A fibre cable's aramid yarn, about 0.1 mm thick when spread, must be clamped on a plastic post so that it holds 50 N. From its root, the datum, the post is 2.8 mm across with shallow grooves, widens between 3.4 and 3.7 to a 3.1 collar, and ends at 4.6; a steel liner supports it from within. The piece is threaded on the cable beforehand and passes over collar and yarn, and once fitted it gets a heat-shrink skin 0.15 thick, over which another part slides with a 4.4 bore. Yearly need: 1,000,000.

The piece has to deform once and stay there, so I use soft C260 brass, cut from drawn tube and deburred so that no edge cuts the yarn.

Collar and yarn together measure 3.3 mm. A tube of 3.9 mm with a 0.25 mm wall has a 3.4 mm bore and just passes over them. With the skin it comes to 4.2 mm, which leaves 0.1 mm a side in the sliding bore.

It is 4.4 mm long and ends flush with the post. The front 3.2 mm is pressed to a hexagon 3.4 mm across the flats, which pinches the yarn onto the grooved waist. The rear stays round over the collar. To pull out, the crimped part would have to climb the collar, 0.15 mm higher a side than the waist, so the grip does not rest on friction alone. The 50 N hold is to be proved by pull tests.

CAD program (CadQuery, mm):

```python
"""Crimp sleeve. As crimped: a hexagon that pinches the yarn in front of the post's collar; its rear stays round.

The post's axis is y, which runs from its root to its free end at the rear; the root, the brief's datum, lies at y = 38.5 (BODY_BACK).
"""

import math

import cadquery as cq

BODY_BACK = 38.5
POST_D = 2.8
POST_L = 4.6
COLLAR_D = 3.1
COLLAR_L = 0.9
YARN = 0.1
SLEEVE_D, SLEEVE_WALL, SLEEVE_L, CRIMP_FLATS, CRIMP_L = 3.9, 0.25, 4.4, 3.4, 3.2
POST_BACK = BODY_BACK + POST_L
SLEEVE_FRONT = POST_BACK - SLEEVE_L


def across(y):
    """The plane across the connector at y; its normal points to the rear."""
    return cq.Plane(origin=(0, y, 0), xDir=(1, 0, 0), normal=(0, 1, 0))


def post_outline(front, grow=0):
    """Radius and y of the crimp post: a waist, and a collar that locks the crimp."""
    return [(POST_D / 2 + grow, front), (POST_D / 2 + grow, SLEEVE_FRONT + CRIMP_L),
            (COLLAR_D / 2 + grow, POST_BACK - COLLAR_L), (COLLAR_D / 2 + grow, POST_BACK)]


sleeve = (
    cq.Workplane("XY")
    .polyline(post_outline(SLEEVE_FRONT, YARN)[:-1] + [
        (SLEEVE_D / 2 - SLEEVE_WALL, POST_BACK - COLLAR_L),
        (SLEEVE_D / 2 - SLEEVE_WALL, POST_BACK),
        (SLEEVE_D / 2, POST_BACK),
        (SLEEVE_D / 2, SLEEVE_FRONT),
    ])
    .close()
    .revolve(360, (0, 0, 0), (0, 1, 0))
)
crimp = (
    cq.Workplane(across(SLEEVE_FRONT))
    .circle(SLEEVE_D)
    .polygon(6, CRIMP_FLATS / math.cos(math.pi / 6))
    .extrude(CRIMP_L)
)

result = sleeve.cut(crimp)
```
